This part closes the motor end of a robot's joint drive and carries the electronics. Heights z count from the drive's output face, along its axis.

- Motor housing: ends at z 58, outside 104, bore 90.06. The winding reaches z 56 between radii 34 and 42.
- Rotor: turns just below this part. Its hub reaches z 48.5, its rim z 52.5 between radii 25.5 and 32.5.
- Rotor bearing 12 × 21 × 5 at z 49 to 54. Its outer ring must slide, pushed by a wave washer 1 mm high when loaded (25 N).
- Encoder wheel, 19.95 off the axis at −x: bearing 3 × 7 × 3, top at z 58. Its gears turn between z 58.5 and 61.5, within radius 31.2.
- Circuit board, 79 across, on a heat pad at z 63: four M2.5 screws on radius 36 at 30°, 150°, 225°, 315°. It sheds its heat here.
- Three motor leads in 5 mm grommets at (0, −36) and (±13, −34).
- Cap: bore 83 from z 60, sealed by an 80 × 1 O-ring. Six M3 screws on a 96 circle and one at (9, 48) pass through to the housing.

Yearly: 300.

One turned piece in 6061 has to centre a bearing, seal a cap and cool a board. Aluminium conducts the heat out to the rim, where a 2 mm flange is clamped between housing and cap.

The register is 90.02 mm in the 90.06 bore. It is turned in the same chucking as the bearing seat, so the rotor runs true. That seat is 21.02 mm, which lets the outer ring slide under the wave washer.

The underside lies at z 56.5, 0.5 mm above the winding. Nearer the axis the body steps down to z 54 to surround the encoder bearing, whose 6.99 mm seat holds its ring.

On top, a ring from radius 32 to 41.5 rises to z 63. It is the board's heat path and screw land, and its outside is the cap's spigot with the O-ring groove. The recess inside it gives the encoder gears their room. The holes and the off-centre seat are milled afterwards.

CAD program (CadQuery, mm):

```python
"""End shield."""

import math
import cadquery as cq

CLEAR = {2.5: 2.9, 3: 3.4, 4: 4.5, 5: 5.5}
LEAD = 0.5
PRESS = 0.02
SLIP = 0.03
BUSH_L = 14
P_CLIP_W = 6
P_CLIP_REACH = 9
DRUM_R = 52
MODULE = 0.7
STATOR = (66, 90, 20)
ROTOR_BEARING, ROTOR_BEARING_Z, BOSS_R = (12, 21, 5), (32, 49), 13  # 6801
WAVE_WASHER = (17.6, 20.6, 1)  # it preloads both through the upper outer ring, which slides in the end shield
PINION_TEETH = 27
WHEEL_TEETH = 30
WHEEL_BEARING = (3, 7, 3)
WHEEL_AXIS = (-MODULE * (PINION_TEETH + WHEEL_TEETH) / 2, 0)
SHIELD_Z = 58
CAP_Z = 60
CAP_BORE = 83
CAP_SCREW_R = 48
PAD_Z = 63
RECESS_R = 32
BOARD_SCREW_R = 36
BUSH_FROM = 31
P_CLIP_Y = BUSH_FROM + BUSH_L + P_CLIP_W / 2
PHASE_PADS = [(-13, -34), (0, -36), (13, -34)]  # straight over the winding, outside the rotor


def polar(r, angle):
    return (r * math.cos(math.radians(angle)), r * math.sin(math.radians(angle)))


def level(z):
    """The plane at z, facing up."""
    return cq.Workplane("XY", origin=(0, 0, z))


def ring_of(r, count, start=0):
    return [polar(r, start + 360 * k / count) for k in range(count)]


def chamfered(profile):
    """A turned outline of (r, z) corners; a third number breaks that corner."""
    points = []
    for k, (r, z, *size) in enumerate(profile):
        if not size:
            points.append((r, z))
            continue
        for other in (profile[k - 1], profile[(k + 1) % len(profile)]):
            share = size[0] / math.dist((r, z), other[:2])
            points.append((r + (other[0] - r) * share, z + (other[1] - z) * share))
    return points


def grooves(r, starts, width, depth):
    return [corner for z in starts for corner in ((r, z), (r - depth, z), (r - depth, z + width), (r, z + width))]


CAP_SCREWS, P_CLIP_SCREW = ring_of(CAP_SCREW_R, 6), (P_CLIP_REACH, P_CLIP_Y)
CAP_HOLES = [*CAP_SCREWS, P_CLIP_SCREW]
BOARD_HOLES = [polar(BOARD_SCREW_R, angle) for angle in (30, 150, 225, 315)]
SHAFT_END_Z = ROTOR_BEARING_Z[1] + ROTOR_BEARING[2]
SHOULDER_R = 9
SHIELD_FACE_Z, SPIGOT_R = SHIELD_Z - 1.5, (CAP_BORE - SLIP) / 2
O_RING_Z = CAP_Z + 0.5
O_GROOVE = (1.5, 0.8)
SHIELD_SEAT_R, SPRING_Z = (ROTOR_BEARING[1] + PRESS) / 2, SHAFT_END_Z + WAVE_WASHER[2]
WHEEL_SEAT_D = WHEEL_BEARING[1] - PRESS / 2
WHEEL_BOSS_R = 25
END_SHIELD = [
    (SHIELD_SEAT_R, ROTOR_BEARING_Z[1], LEAD), (BOSS_R, ROTOR_BEARING_Z[1]), (BOSS_R, SHAFT_END_Z), (WHEEL_BOSS_R, SHAFT_END_Z), (WHEEL_BOSS_R, SHIELD_FACE_Z),
    (STATOR[1] / 2 + 0.01, SHIELD_FACE_Z, LEAD), (STATOR[1] / 2 + 0.01, SHIELD_Z), (DRUM_R, SHIELD_Z, 0.3),
    (DRUM_R, CAP_Z, 0.3), (SPIGOT_R, CAP_Z), *grooves(SPIGOT_R, [O_RING_Z], *O_GROOVE), (SPIGOT_R, PAD_Z, 0.3), (RECESS_R, PAD_Z), (RECESS_R, SHIELD_Z),
    (SHOULDER_R, SHIELD_Z), (SHOULDER_R, SPRING_Z), (SHIELD_SEAT_R, SPRING_Z),
]
PHASE_HOLE_D, WHEEL_HOLE_D = 5, 5.5

shield = (
    cq.Workplane("XZ")
    .polyline(chamfered(END_SHIELD))
    .close()
    .revolve(360, (0, 0), (0, 1))
    .copyWorkplane(level(CAP_Z))
    .pushPoints(CAP_HOLES)
    .hole(CLEAR[3])
    .copyWorkplane(level(PAD_Z))
    .pushPoints(BOARD_HOLES)
    .hole(2.5)
    .copyWorkplane(level(PAD_Z))
    .pushPoints(PHASE_PADS)
    .hole(PHASE_HOLE_D)
    .copyWorkplane(level(SHIELD_Z))
    .pushPoints([WHEEL_AXIS])
    .cboreHole(WHEEL_HOLE_D, WHEEL_SEAT_D, WHEEL_BEARING[2])
    .edges(cq.selectors.NearestToPointSelector((*WHEEL_AXIS, SHIELD_Z)))
    .chamfer(0.3)
)

result = shield
```
